A screwdriver turns this part through 90° to lock a control box's door, with up to 1.5 N m, and it must find its own end stops in the door. Taking the front of the dish's floor as datum, the dish is 25 mm across and 4 mm deep and the floor 1.52 mm thick, with a hole 18.1 mm round and two flats 14.1 mm apart; nothing may project from the dish. A cam with a hub from 2.7 to 8.7 mm behind the datum must turn with the part and be kept from sliding off under 53 N applied 34 mm from the axis: it has an opening of 18 x 14.2 mm, crossed by a web 3.45 mm wide with a 6.4 mm round boss. The box stands indoors, and 120 are built a year.

At 120 a year a casting die would not pay, so I turn this from free-cutting steel, mill it and plate it with zinc.

The cap, 22.4 mm across and 3.6 mm high, covers the hole and stays 0.4 mm below the dish's mouth. Its slot is 20 x 2 mm and 2 mm deep.

The barrel makes the stops. Its section is 13.8 mm over the flats; two opposite corners are rounded and pass the hole's flats, while the other two, 17.7 mm across, run into them after a quarter turn.

A channel 3.6 mm wide and a 7 mm bore, open at the barrel's end, take the cam's web and boss. They start 1.62 mm behind the cap, so the barrel is solid where it works in the door's sheet. Directly behind the cam a groove of 12 mm diameter takes a standard E-clip, which holds the cam on.

CAD program (build123d, mm):

```python
"""Latch actuator."""

from build123d import *

T = 1.52
GROOVE_PLAY = 0.05
CAP_D, CAP_H, CAP_EDGE = 22.4, 3.6, 0.5
SLOT_L, SLOT_W, SLOT_H = 20, 2, 2
BARREL_D, BARREL_FLATS, BARREL_L, BARREL_BORE = 17.7, 13.8, 12.5, 7
CHANNEL, CHANNEL_TOP = 3.6, T + 0.1
HUB_H = 6
HUB_GAP = 1.2
CLIP_T = 1.3
GROOVE_D = 12
GROOVE_TOP, GROOVE_W = T + HUB_GAP + HUB_H, CLIP_T + GROOVE_PLAY
UP, DOWN = (Align.CENTER, Align.CENTER, Align.MIN), (Align.CENTER, Align.CENTER, Align.MAX)
CUT = Mode.SUBTRACT


def barrel_section():
    """Two round corners pass the flats of the door's hole, two square ones stop on them."""
    with BuildSketch() as section:
        Circle(BARREL_FLATS / 2)
        for corner in (Align.MIN, Align.MAX):
            Rectangle(BARREL_FLATS / 2, BARREL_FLATS / 2, align=corner)
        Circle(BARREL_D / 2, mode=Mode.INTERSECT)
    return section.sketch


with BuildPart() as actuator:
    Cylinder(CAP_D / 2, CAP_H, align=UP)
    chamfer(actuator.edges().sort_by(Axis.Z)[-1], CAP_EDGE)
    with BuildSketch(Plane.XY.offset(CAP_H)):
        SlotOverall(SLOT_L, SLOT_W)
    extrude(amount=-SLOT_H, mode=CUT)
    extrude(barrel_section(), BARREL_L, dir=(0, 0, -1))
    with BuildSketch(Plane.XY.offset(-GROOVE_TOP)):
        Circle(CAP_D / 2)
        Circle(GROOVE_D / 2, mode=CUT)
    extrude(amount=-GROOVE_W, mode=CUT)
    # Channel and bore for the cam's centre tab
    with Locations((0, 0, -CHANNEL_TOP)):
        Box(BARREL_D, CHANNEL, BARREL_L, align=DOWN, mode=CUT)
        Cylinder(BARREL_BORE / 2, BARREL_L, align=DOWN, mode=CUT)

result = actuator.part
```
